This is the moving half of the folding joint on a spraying quadcopter's right-hand arms, two per machine and 1,000 a year; it holds a carbon tube, 40 mm outside and 37 inside, and swings 140 degrees. With x outward from the joint face and y toward the hinge, in mm, the fixed half fills the -y half of a 51.9 round from x 0 to 40, and its two ears, 28 apart, hold an M5 pin at y 34 that leans 12 degrees from z toward -x, with two 8 mm bushes with 1 mm flanges, a 1 mm spring and a 1 mm washer between them. A hand nut, M48 x 2, reaches from x 20 to 92 when shut, wedges both halves from x 21 with a 4 degree cone, meets a 45 x 2 O-ring and backs off 24; a 13 mm bundle of leads runs through, and the rotor lifts with 260 N at x 567, in rain and spray.

At the joint face the rotor's lift makes 260 x 0.567 = 147 N m. The pin shouldn't carry that, so the root fills the +y half of the round beside the fixed half, as far as x = 41, with R4 in the corner. The nut's cone presses the two together.

The blank is an extruded 6061-T6 bar with a rib on one side, which saves milling the hinge lug from a much larger round. It is turned, milled and anodised. The blank's round is 54 mm and is turned to 51.9, which takes off 1.05 mm a side. An extrusion of this size varies by about 0.5 mm in diameter; a 52 mm round would leave only 0.05 mm a side, and the start of the cone wouldn't clean up on every part. Beside the lug, up to x = 16.5, the round stays as extruded and stands 1 mm proud; the nut stops short of it at x = 17, even when the cone has worn by its 3 mm of travel. The lug is 24 mm wide; flanges, spring and washer fill the other 4 mm between the ears.

The tube is glued 44 mm deep, and two 4 mm pins back up the glue. The thread relief over the tube's inner end is a thin ring, 45 mm outside and 40.2 inside: 260 x 518 / 3,250 = 41 MPa, against about 276 at yield.

The thread ends at x = 78, so an opened nut still holds by 5 mm. A 26 mm bore passes the leads, and its mouth is chamfered 2 mm where they bend.

The model, in OpenSCAD:

```openscad
// Right arm root.

$fn = 144;

PIN_OFFSET = 34;
PIN_TILT = 12;  // the front arms rise as they fold, the rear arms sink
JOINT_D = 52;
BLANK_D = 54;  // the extruded round, with 1 mm a side to turn off
ROOT_BORE = 26;
EAR_R = 8;
EAR_UNDER = 27;
EAR_FLAT = 22.5;
EAR_TIP = PIN_OFFSET + EAR_R;
LUG_RIB = 18;
LUG_W = 24;
LUG_RUN = 28;
LUG_FILLET = 6;
TONGUE_L = 40;
JOINT_GAP = 0.2;
LAP_R = 4;
ROOT_HEEL = 6;
MOUTH = 2;
CONE_X = 21;
CONE_ANGLE = 4;  // the nut wedges the two halves together, and has 3 mm more to go as they wear
COLLAR_L = 44;
THREAD_D = 48;
THREAD_END = 78;
ROOT_L = 92;
SLEEVE_D = 45;
TUBE_SEAT = 48;
TUBE_PIN_X = 85;
TUBE_PIN_D = 4;
BUSH_D = 8;
TUBE_D = 40;
SIDES = [1, -1];
eps = 0.01;

JOINT_FIT_D = JOINT_D - 0.1;

function cone_r(x) = JOINT_FIT_D / 2 - (x - CONE_X) * tan(CONE_ANGLE);

function arc(x, y, r, from, to, steps = 24) =
    [for (i = [0:steps]) let (a = from + (to - from) * i / steps) [x + r * cos(a), y + r * sin(a)]];

LUG_SLOPE = [8, 17];
ROOT_START = -12;
LAP_END = TONGUE_L + 1;
THREAD_ROOT = THREAD_D / 2 - 1.5;

// Profiles as [x, r]
ROOT_PROFILE = [
    [ROOT_START, 47],
    [LUG_SLOPE[0], 47],
    [LUG_SLOPE[1], JOINT_FIT_D / 2],
    [CONE_X, JOINT_FIT_D / 2],
    [TONGUE_L, cone_r(TONGUE_L)],
    [LAP_END, THREAD_D / 2],
    [COLLAR_L, THREAD_D / 2],
    [COLLAR_L, THREAD_ROOT],
    [COLLAR_L + 5, THREAD_ROOT],
    [COLLAR_L + 5, THREAD_D / 2],
    [THREAD_END - 1.5, THREAD_D / 2],
    [THREAD_END, SLEEVE_D / 2],
    [ROOT_L - 0.5, SLEEVE_D / 2],
    [ROOT_L, SLEEVE_D / 2 - 0.5]
];
ROOT_INSIDE = [
    [ROOT_L, TUBE_D / 2 + 0.6],
    [ROOT_L - 0.5, TUBE_D / 2 + 0.1],
    [TUBE_SEAT, TUBE_D / 2 + 0.1],
    [TUBE_SEAT, ROOT_BORE / 2],
    [ROOT_START, ROOT_BORE / 2]
];

// Revolves [x, r] about X.
module turned_x(profile) {
    rotate([90, 0, 90])
        rotate_extrude()
            polygon([for (p = profile) [p[1], p[0]]]);
}

module pin_frame() {
    translate([0, PIN_OFFSET, 0])
        rotate([0, -PIN_TILT, 0])
            children();
}

// The extruded blank, across X: a round bar with a rib toward the hinge.
module joint_section() {
    circle(d = BLANK_D);
    translate([0, -LUG_RIB])
        square([EAR_TIP, 2 * LUG_RIB]);
}

// Clears both sides of the lug, with a fillet where it runs out.
module cheeks() {
    cheek = concat(
        [[-LUG_RUN, LUG_W / 2]],
        arc(LUG_RUN - LUG_FILLET, LUG_W / 2 + LUG_FILLET, LUG_FILLET, -90, 0),
        [[LUG_RUN, JOINT_D], [-LUG_RUN, JOINT_D]]
    );
    pin_frame()
        translate([0, EAR_FLAT - PIN_OFFSET, 0])
            rotate([-90, 0, 0])
                linear_extrude(JOINT_D)
                    for (side = SIDES)
                        polygon([for (p = cheek) [p[0], side * p[1]]]);
}

// Rounds the ear about the hinge pin.
module nose() {
    pin_frame()
        linear_extrude(2 * LUG_W, center = true)
            polygon(concat(
                [[-EAR_R, -2 * EAR_R]],
                arc(0, 0, EAR_R, 180, 90),
                [[0, 2 * EAR_R], [-3 * EAR_R, 2 * EAR_R], [-3 * EAR_R, -2 * EAR_R]]
            ));
}

// Removes the other half of the joint.
module lap() {
    linear_extrude(2 * JOINT_D, center = true)
        polygon(concat(
            [
                [JOINT_GAP - 1, -JOINT_D],
                [JOINT_GAP - 1, ROOT_HEEL],
                [JOINT_GAP, ROOT_HEEL],
                [JOINT_GAP + ROOT_HEEL, 0]
            ],
            arc(LAP_END - LAP_R, -LAP_R, LAP_R, 90, 0),
            [[LAP_END, -JOINT_D]]
        ));
}

module right_arm_root() {
    difference() {
        intersection() {
            translate([ROOT_START - 1, 0, 0])
                rotate([90, 0, 90])
                    linear_extrude(ROOT_L - ROOT_START + 2)
                        joint_section();
            turned_x(concat(ROOT_PROFILE, ROOT_INSIDE));
        }

        cheeks();
        nose();

        // Space under the ear
        translate([-20, -40, -40])
            cube([20 + JOINT_GAP, 40 + EAR_UNDER, 80]);

        lap();

        // Flared mouth of the bore
        translate([JOINT_GAP - eps, 0, 0])
            rotate([0, 90, 0])
                cylinder(h = MOUTH + 1 + eps, r1 = ROOT_BORE / 2 + MOUTH + eps, r2 = ROOT_BORE / 2 - 1);

        // Tube pin, through both walls of the sleeve
        translate([TUBE_PIN_X, 0, 0])
            cylinder(h = SLEEVE_D + 2 * eps, d = TUBE_PIN_D, center = true);

        // Hinge bush
        pin_frame()
            cylinder(h = LUG_W + 2 * eps, d = BUSH_D, center = true);
    }
}

right_arm_root();
```
